A screwed plug closes the valve chamber in an actuator's end block and backs up a small spring. It comes out by hand tool for service. Depths are from the block's outer face.

- Chamber mouth: 38 mm bore, 3.5 deep, with a lead-in for a seal; then M36 x 1.5 thread to a depth of 16.
- Spring: 8 mm outside, very light, between depths 17 and 5. The cap must hold its outer end and keep it central.
- Air inside at up to 7 bar, tight to the room.
- Two screw holes of 8 mm lie 36 mm from the axis and must stay accessible.
- Up to 80 °C; yearly need 200.

Air at 7 bar on the 38 mm mouth pushes with π × 19² × 0.7 = 790 N, which 8.5 mm of M36 thread carries easily. I turn the cap from a 6061 slug.

A groove of 34 mm diameter lies right under the flange. It holds an O-ring of 2.5 mm cord, squeezed by 0.5 mm in the mouth, and it is also the run-out for the threading tool. The seal is radial, so it doesn't depend on how hard the cap is tightened.

Below the flange the cap is 12 mm long. A pocket in its end, 8.5 mm wide and 7 mm deep, puts the spring's seat at depth 5 and guides the coil. The flange is 60 mm across, 2 mm short of the screw holes. Two blind 4 mm holes in its face take a pin spanner.

The part in FreeCAD (millimetres):

```python
"""End cap."""

import FreeCAD as App
import Part
from FreeCAD import Vector

CAP_R = 30
CAP_T = 10
CAP_THREAD = 36
CAP_L = 12
Z = Vector(0, 0, 1)


def drill(part, points, way, d, depth):
    """Holes in the part, each of a diameter and its depth."""
    return part.cut([Part.makeCylinder(d / 2, depth, p, way) for p in points])


def turned(profile):
    """A profile of (r, z) revolved about z."""
    points = [Vector(r, 0, z) for r, z in profile]
    face = Part.Face(Part.makePolygon(points + points[:1]))
    return face.revolve(Vector(0, 0, 0), Z, 360)


def solid(profile):
    return [(0, profile[0][1]), *profile, (0, profile[-1][1])]


SPANNER_HOLES, SPANNER_HOLE = [(20, 0), (-20, 0)], (4, 4)  # for a pin spanner
CAP_PROFILE = [
    (CAP_THREAD / 2 - 1, -CAP_L),
    (CAP_THREAD / 2, 1 - CAP_L),
    (CAP_THREAD / 2, -3.5),
    (17, -3.5),  # groove between thread and flange
    (17, 0),
    (CAP_R, 0),
    (CAP_R, CAP_T - 1),
    (CAP_R - 1, CAP_T),
]
CAP_POCKET = (8.5, 7)

cap = turned(solid(CAP_PROFILE))
cap = drill(cap, [Vector(0, 0, -CAP_L)], Z, *CAP_POCKET)
cap = drill(cap, [Vector(x, y, CAP_T) for x, y in SPANNER_HOLES], -Z, *SPANNER_HOLE)

result = cap
Part.show(result)
```
